- Closes the top opening of a robot's connector box and carries the encoder back-up electronics on its underside.
- Datum: centre of the opening; x along its short side, y along its long side.
- Opening 76 × 180 mm in a flat seat of about 105 × 221 mm.
- The seat has M4 threads at x = ±44, y = ±102.
- Bought spacers, 4.2 mm across, carry the board at x = ±29, y = −61 and −1, and the battery pack at x = ±31, y = 38.
- Board and pack must lift out with the lid; the pack weighs 65 g.
- Welding dust and spatter; opened for each battery change.
- Make 400 a year.

A flat plate does both jobs, so the lid is laser cut from 2 mm mild steel and powder coated. It needs no press tool at 400 a year.

At 102 × 218 mm it stays inside the machined seat and overlaps the opening by 13 mm at the sides and 19 mm at the ends. Its corners have a radius of 8 mm. Four 4.5 mm holes match the M4 threads, 7 mm from the edges.

The six spacer holes are reamed to 4.2 mm after cutting, because the spacers are pressed in. Everything under the lid then comes out as one unit.

The model, in CadQuery:

```python
"""Battery lid."""

import cadquery as cq

CLEAR = {3: 3.4, 4: 4.5, 5: 5.5, 6: 6.6, 8: 9, 10: 11, 12: 13.5, 16: 18}  # ISO 273, medium, except M16, which has 17.5 there
LID_LONG = 104
LID_WIDE = 220
SHEET = 2  # the lid's thickness
BOARD_LONG = 68
BOARD_WIDE = 70
BOARD_Y = -31
PACK_Y = 38
PACK_HOLES = [(-31, 0), (31, 0)]
STANDOFF_D = 4.2

result = (
    cq.Workplane("XY")
    .rect(LID_LONG - 2, LID_WIDE - 2)
    .extrude(SHEET)
    .edges("|Z")
    .fillet(8)
)
result = (
    result.cut(
        cq.Workplane("XY")
        .rarray(LID_LONG - 16, LID_WIDE - 16, 2, 2)
        .circle(CLEAR[4] / 2)
        .extrude(SHEET)
    )
    .cut(
        cq.Workplane("XY", origin=(0, BOARD_Y, 0))
        .rarray(BOARD_LONG - 10, BOARD_WIDE - 10, 2, 2)
        .circle(STANDOFF_D / 2)
        .extrude(SHEET)
    )
    .cut(
        cq.Workplane("XY", origin=(0, PACK_Y, 0))
        .pushPoints(PACK_HOLES)
        .circle(STANDOFF_D / 2)
        .extrude(SHEET)
    )
)
```
